Design the inner walls of the two ball turns at one end of a small linear carriage. Each turn carries 2.381 mm balls through a half circle of 2.25 mm radius, centred on the steel body's end face, 8.5 mm either side of the middle and 7.5 mm below the mounting face. An outer cap holds the piece against that end face and locates it in a recess that follows its outline with 0.03 mm of play. The cap's 1.48 mm pegs pass through 11.7 mm out at depth 2.3, and M2 screws pass 7.8 mm out at depth 3.6. Grease arrives on the middle line at depth 2.5 and has to reach both turns. Below the piece, grooves in the cap 0.8 mm wide and 0.4 mm deep, 10.2 mm either side of the middle, take it on to them. The piece may stand 2 mm off the end face beside the turns, within 26.4 mm of width and from 0.8 to 9.8 mm deep. Between the turns it must stay above depth 4.4, where the rail's channel begins. Balls pass at up to 1 m/s with negligible force, and 400,000 pieces are needed yearly.

One bar carries both half-rounds, so assembly handles one piece instead of two tiny ones, and the cap's recess locates both together. It is moulded in glass-filled nylon and parted at its flat back. The half-rounds end at that plane, so nothing is undercut.

The bar is 1.3 mm thick. Each post is a half cylinder of 1.3 mm radius, hollowed by the ball's path to 2.25 - 1.325 = 0.925 mm at its neck. This leaves the balls about 0.13 mm of clearance. Sloped shoulders on the outer side join post and bar. Cones on the back lead the balls in from the steel.

The peg holes are 1.6 mm, free of the pegs. A 1 mm port takes the grease into a groove 0.8 mm wide and 0.4 mm deep in the back. The body's end face closes this groove, so no drilled passage is needed.

CAD program (build123d, mm):

```python
"""Return guide. Its flat back lies on x = 0, against the body's end face, and z is the depth
below the mounting face."""

from build123d import *

BALL_Y, BALL_Z = 6.25, 7.5
TURN_R, PASSAGE_D = 2.25, 2.65  # turns and return bores
TURN_Y, RETURN_Y = BALL_Y + TURN_R, BALL_Y + 2 * TURN_R
MOUTH_D = 3  # lead-in on both sides of each joint
BODY_W = 27
SCREW_Y, SCREW_Z = 7.8, 3.6
SCREW_HOLE = 2.2
CAP_W = 26.4
CAP_Z0 = 0.8
CAP_Z1 = 9.8
CAP_R, CAP_LOW_R = 0.7, 1.5
PEG_Y = 11.7
PEG_Z = 2.3
GUIDE_T, GUIDE_Z1 = 1.3, 4.1  # the bar's ends lie flush in the cap's sides
GUIDE_WAIST_Z, POST_Z, GUIDE_PEG_HOLE = 3.5, 5.4, 1.6
GUIDE_PLAY = 0.03  # a close fit, which locates it and keeps the grease in
GREASE_Z = 2.5
GREASE_PORT = 1
WAY_W, WAY_DEPTH, WAY_Y, WAY_Z = 0.8, 0.4, 10.2, 1.7
SIDES = (1, -1)
SCREWS = [(side * SCREW_Y, SCREW_Z) for side in SIDES]
PEGS = [(side * PEG_Y, PEG_Z) for side in SIDES]
RETURNS = [(side * RETURN_Y, BALL_Z) for side in SIDES]
RACES = [(side * BALL_Y, BALL_Z) for side in SIDES]
JOINT_FACE = Plane((0, 0, 0), x_dir=(0, -1, 0), z_dir=(-1, 0, 0))  # of cap and guide, looking at the body
STANDING, SUNK = (Align.CENTER, Align.MIN), (Align.CENTER, Align.CENTER, Align.MAX)


def mirrored(half):
    """The corners of a symmetric outline, from those of its right half."""
    return half + [(-y, *rest) for y, *rest in reversed(half)]


def mouths():
    """The lead-ins where the balls cross from the body to cap and guide, below z = 0."""
    with BuildPart() as cones:
        with Locations(*RETURNS, *RACES):
            Cone(0, MOUTH_D / 2, MOUTH_D / 2, align=SUNK)
    return cones.part


def end_outline():
    """The outside that cap and guide share."""
    with BuildSketch(Plane.YZ) as outline:
        with Locations((0, CAP_Z0)):
            Rectangle(CAP_W, CAP_Z1 - CAP_Z0, align=STANDING)
        fillet(outline.vertices().group_by(Axis.Y)[-1], CAP_R)
        fillet(outline.vertices().group_by(Axis.Y)[0], CAP_LOW_R)
    return outline.sketch


def grease_way():
    """A groove in cap and guide, which the body's end face closes."""
    with BuildSketch(Plane.YZ) as way:
        with Locations((0, WAY_Z)):
            Rectangle(2 * WAY_Y + WAY_W, WAY_W)
            Rectangle(WAY_W, GREASE_Z - WAY_Z, align=STANDING)
        with Locations((WAY_Y, WAY_Z), (-WAY_Y, WAY_Z)):
            Rectangle(WAY_W, BALL_Z - WAY_Z, align=STANDING)
    return extrude(way.sketch, amount=WAY_DEPTH, mode=Mode.PRIVATE)


def guide_blank(play=0):
    """Bar and posts; with play, their recess in the cap."""
    inner, outer = TURN_Y - GUIDE_T - play, TURN_Y + GUIDE_T + play
    half = [(BODY_W / 2, 0), (BODY_W / 2, GUIDE_Z1), (outer + POST_Z - GUIDE_Z1, GUIDE_Z1),
            (outer, POST_Z), (inner, POST_Z), (inner, GUIDE_WAIST_Z)]
    with BuildPart() as blank:
        with BuildSketch(Plane.YZ), Locations((0, play)):
            Polygon(*mirrored(half), align=None)
        extrude(amount=GUIDE_T)
        with BuildSketch(Plane.XY.offset(POST_Z + play)):
            with Locations((0, TURN_Y), (0, -TURN_Y)):
                Circle(GUIDE_T + play)
            split(bisect_by=Plane.YZ)
        extrude(amount=BALL_Z + PASSAGE_D / 2 - GUIDE_PLAY - POST_Z)
    return blank.part


def guide_hollows():
    """All that opens to the guide's back: its holes, the grease way and the balls' lead-ins."""
    with BuildPart() as hollows:
        with BuildSketch(Plane.YZ):
            with Locations(*SCREWS):
                Circle(SCREW_HOLE / 2)
            with Locations(*PEGS):
                Circle(GUIDE_PEG_HOLE / 2)
            with Locations((0, GREASE_Z)):
                Circle(GREASE_PORT / 2)
        extrude(amount=GUIDE_T)
        add([grease_way(), JOINT_FACE * mouths()])
    return hollows.part


with BuildPart() as guide:
    add(guide_blank())
    extrude(end_outline(), amount=GUIDE_T, mode=Mode.INTERSECT)
    # The inner wall of each turn
    with Locations((0, TURN_Y, BALL_Z), (0, -TURN_Y, BALL_Z)):
        Torus(TURN_R, PASSAGE_D / 2, mode=Mode.SUBTRACT)
    add(guide_hollows(), mode=Mode.SUBTRACT)

result = guide.part
```
